This is the barrel of a cylinder that balances a robot's arm; one per robot, 1,500 a year. Measured along the cylinder from its rear pivot, a rear plug ends the barrel at 58 mm and enters it by 12 mm, 53.9 mm across. A front head with a 70.2 mm bore slips over its last 10 mm, to 405 mm. The 45 mm long piston starts at 120 mm and travels 225 mm forward; its seal runs in a 55 mm bore and measures 56.5 mm free. Oil in front of the piston works at 150 to 226 bar, and a safety disc opens at 315. Behind it, air must pass in and out. The barrel also carries 36 kN of pull.

Pressure and pull act on a plain round barrel that has to be joined to both end pieces without leaking. Weldable S355 cylinder tube, sawn to 347 mm, suits this.

With 70 mm outside and 55 mm inside, the bore sees 133 MPa at 315 bar. The pull, 36 kN at 226 bar, grows to 50 kN at that pressure and adds 34 MPa along the wall.

The tube comes with a 54 mm bore, which fits the rear plug. It is honed to 55 mm from 100 mm onward, which covers the whole travel of piston and seal. Honing follows the welding, because weld heat would distort a finished bore.

The front mouth opens to 58.5 mm at 30°, wider than the free seal, so the seal is squeezed in gradually and isn't cut.

An M8 x 1 thread for a breather goes through the wall at 82 mm, always behind the piston.

The model, in build123d:

```python
"""Cylinder tube."""

from collections import namedtuple
from functools import cache
from build123d import *

X = Vector(1, 0, 0)
Y = Vector(0, 1, 0)
PITCH = {3: 0.5, 4: 0.7, 5: 0.8, 6: 1, 8: 1.25, 10: 1.5, 12: 1.75, 16: 2, 20: 2.5}


def spot(origin, axis, x=None):
    """A place whose z points along axis."""
    return Plane(origin, x_dir=x or (Y if abs(Vector(axis).X) > 0.99 else Y.cross(Vector(axis)) if abs(Vector(axis).X) > 0.01 else X), z_dir=axis).location


def outline(corners):
    """A sketch through corners (x, y) or (x, y, radius)."""
    with BuildSketch() as sketch:
        with BuildLine():
            Polyline(*dict.fromkeys(tuple(c[:2]) for c in corners), close=True)
        make_face()
        for x, y, radius in (c for c in corners if len(c) > 2):
            fillet(sketch.vertices().sort_by_distance((x, y, 0))[0], radius)
    face = sketch.face()
    return face if face.normal_at().Z > 0 else -face


def turned(corners, place=Location()):
    """The body that the half section (radius, z) sweeps about the z axis of place."""
    return place * Solid.revolve(Plane.XZ * outline(corners), 360, Axis.Z)


def half_section(outer, inner=None):
    """The sketch that a turned piece is revolved from."""
    return Plane.XZ * outline(outer + (inner or [(0, outer[0][1]), (0, outer[-1][1])])[::-1])


Drilling = namedtuple("Drilling", "place kind d depth pitch above")


def tapped(places, m, depth, pitch=None, above=0):
    return [Drilling(p, "tap", m, depth, pitch or PITCH[m], above) for p in places]


def pilot_drill(hole):
    """Diameter and full-diameter depth of the drill that opens a hole."""
    return {"tap": (hole.d - hole.pitch, hole.depth + 2 * hole.pitch), "ream": (hole.d - 0.25, hole.depth + 1)}.get(hole.kind, (hole.d, hole.depth))


@cache
def hole_body(hole):
    (d, depth), r = pilot_drill(hole), hole.d / 2
    core = [(d / 2, -hole.depth), (d / 2, -depth)] if d < hole.d else []
    return turned([(0, hole.above), (r, hole.above), (r, -hole.depth), *core, (0, -depth - 0.3 * d * (hole.kind != "flat"))])


def hole_bodies(holes):
    return [h.place * hole_body(h._replace(place=None)) for h in holes]


CYLINDER_D = 70
BORE_D = 55
RAW_BORE = 54
HONED_FROM = 100
TUBE_MOUTH = (58.5, 3)
TUBE_ENDS = (58, 405)
CYLINDER_BORE = [(RAW_BORE / 2, TUBE_ENDS[0]), (RAW_BORE / 2, HONED_FROM), (BORE_D / 2, HONED_FROM), (BORE_D / 2, TUBE_ENDS[1] - TUBE_MOUTH[1]), (TUBE_MOUTH[0] / 2, TUBE_ENDS[1])]
BREATHER_AT = spot((CYLINDER_D / 2, 0, 82), X)  # underneath; it vents the room behind the piston
BREATHER_HOLES = tapped([BREATHER_AT], 8, 13, 1)
contours = ([(CYLINDER_D / 2, z) for z in TUBE_ENDS], CYLINDER_BORE)
holes = BREATHER_HOLES
cuts = ()

with BuildPart() as piece:
    revolve(half_section(*contours))
    if holes or cuts:
        add([*cuts, *hole_bodies(holes)], mode=Mode.SUBTRACT)

result = piece.part
```
